A mains-voltage circuit board is mounted 8 mm above an earthed aluminium heat sink. Its cut pins point at the metal and carry 325 V, and somewhat more while the hoist brakes. An insulating layer on the sink must keep a bent pin or a loose strand from reaching earth.

Positions are from the sink's centre, seen from the board, in mm:

- sink face: 145 × 90;
- power module, 22 × 44.4, centred at (-34, 0): must touch bare metal;
- four board spacers, 6 in diameter, at (±61.2, ±37): must stand on metal;
- four M4 screw ends at (±20.4, ±34), which stand 0.8 proud;
- earth screw at (61.2, 10): its lug and wire need bare metal for 14 all round.

The face may reach 90 °C. The layer must stay put when the board is removed. 4,000 are needed a year.

The layer must insulate everywhere except where metal has to show. Polycarbonate film 0.5 mm thick is ample for that voltage, resists a cut pin and stays firm at 90 °C. Self-adhesive film stays on the sink without screws. A steel-rule die cuts the outline and all openings in one stroke.

The pad is 143 × 88 mm, 1 mm inside the sink's edge all round, so that hand placing can't leave it overhanging. The module's opening is 23 × 45.4 mm, with 0.5 mm to spare on each side; film under the module would block its heat. Holes of 6.5 mm let the spacers stand on metal, and holes of 4.5 mm clear the screw ends, which would otherwise lift the film. At the earth screw a 36 mm square opening runs out through the edge. It leaves at least 15 mm round the screw within the sink's face, wherever the sink reaches that far.

The part in CadQuery (millimetres):

```python
"""Board pad. Self-adhesive film on the heat sink, under the main board's live pins; it is open round the module, the spacers, the sink's screws and the earth lug."""

import cadquery as cq

CLEAR = {3: 3.4, 4: 4.5, 5: 5.5}
FIN_PITCH = 13.6
SINK_SCREWS = [(k * FIN_PITCH, z) for k in (-1.5, 1.5) for z in (-34, 34)]
SINK_SIZE = (145, 90)
SINK_EARTHS = [(4.5 * FIN_PITCH, -10), (2.5 * FIN_PITCH, -32)]  # seen from the fins, so y is reversed below; the first is this sink's, the second is for the hoist's other sink
BOARD_GAP = 8
BOARD_SCREWS = [(k * FIN_PITCH, z) for k in (-4.5, 4.5) for z in (-37, 37)]
BOARD_SPACER, BOARD_PAD = (3.2, 6, BOARD_GAP), 0.5
MODULE_Y = -2.5 * FIN_PITCH
MODULE_SIZE = (22, 44.4)


def rounded(w, h, r, centre=(0, 0)):
    return (
        cq.Workplane("XY")
        .center(*centre)
        .rect(w, h)
        .extrude(BOARD_PAD)
        .edges("|Z")
        .fillet(r)
    )


pad = (
    rounded(*(size - 2 for size in SINK_SIZE), 3)
    .cut(rounded(*(size + 1 for size in MODULE_SIZE), 1, (MODULE_Y, 0)))
    .cut(rounded(36, 36, 3, (SINK_EARTHS[0][0] + 3, 3 - SINK_EARTHS[0][1])))
    .faces(">Z")
    .workplane(origin=(0, 0, BOARD_PAD))
    .pushPoints(BOARD_SCREWS)
    .hole(BOARD_SPACER[1] + 0.5)
    .pushPoints(SINK_SCREWS)
    .hole(CLEAR[4])
)

result = pad
```
